- Datum: the axis of a load wheel at the tip of a stacker's leg; x points back to the truck, z up.
- The part holds the axle's outer end and passes its load to the leg.
- Leg: 180 mm square box, 12 mm wall, 24 mm corner radius, ending at x = 180, from z = -90 to 90. The part's outer face is flush with the leg's.
- Axle end: 30 mm diameter. An opposite plate holds the other end in a 50 mm seat.
- Wheel: 310 mm diameter; its outer face runs 30 mm inside the leg's outer face.
- A 15 mm nose plate closes the tip, from x = -190 to -175. An arched cover stands at z = 100.
- Load: 14.5 kN upward at the axle.
- Needed: 240 a year.

This is a short cantilever: 14.5 kN acts 180 mm from the leg's end. A plain plate does it, laser-cut from 20 mm S355 and welded to leg, nose and cover.

Of the 30 mm beside the wheel, 20 mm goes to the plate and 10 mm stays free for the turning tyre. The plate runs from x = -190 to 180 and from z = -90 to 100, so it meets every neighbour along a straight seam.

The leg's 12 mm wall meets the plate along the 132 mm between its corners. There, 14.5 kN x 180 mm gives 75 MPa. The axle presses its seat with 14,500 / (30 x 20) = 24 MPa, so no boss is needed.

Welding pulls the two plates out of line. The 30 mm seat is therefore drilled and reamed after welding, guided by the opposite plate's seat.

The part in CadQuery (millimetres):

```python
"""Outer cheek."""

import cadquery as cq

LEG_X = (-890, 290)
LEG_Z = (65, 245)
TIP_X = -1260
CHEEK_T = 20
CHEEK_TOP = 255
AXLE_X = -1070
LOAD_WHEEL_D = 310
AXLE_TIP_D = 30


def block(x, y, z):
    """A box between two values on each axis."""
    return (
        cq.Workplane("XY")
        .box(abs(x[1] - x[0]), abs(y[1] - y[0]), abs(z[1] - z[0]))
        .translate((sum(x) / 2, sum(y) / 2, sum(z) / 2))
    )


cheek = block(
    (TIP_X - AXLE_X, LEG_X[0] - AXLE_X),
    (-CHEEK_T / 2, CHEEK_T / 2),
    (LEG_Z[0] - LOAD_WHEEL_D / 2, CHEEK_TOP - LOAD_WHEEL_D / 2),
)
axle_hole = cq.Workplane("XZ").circle(AXLE_TIP_D / 2).extrude(CHEEK_T, both=True)

result = cheek.cut(axle_hole)
```
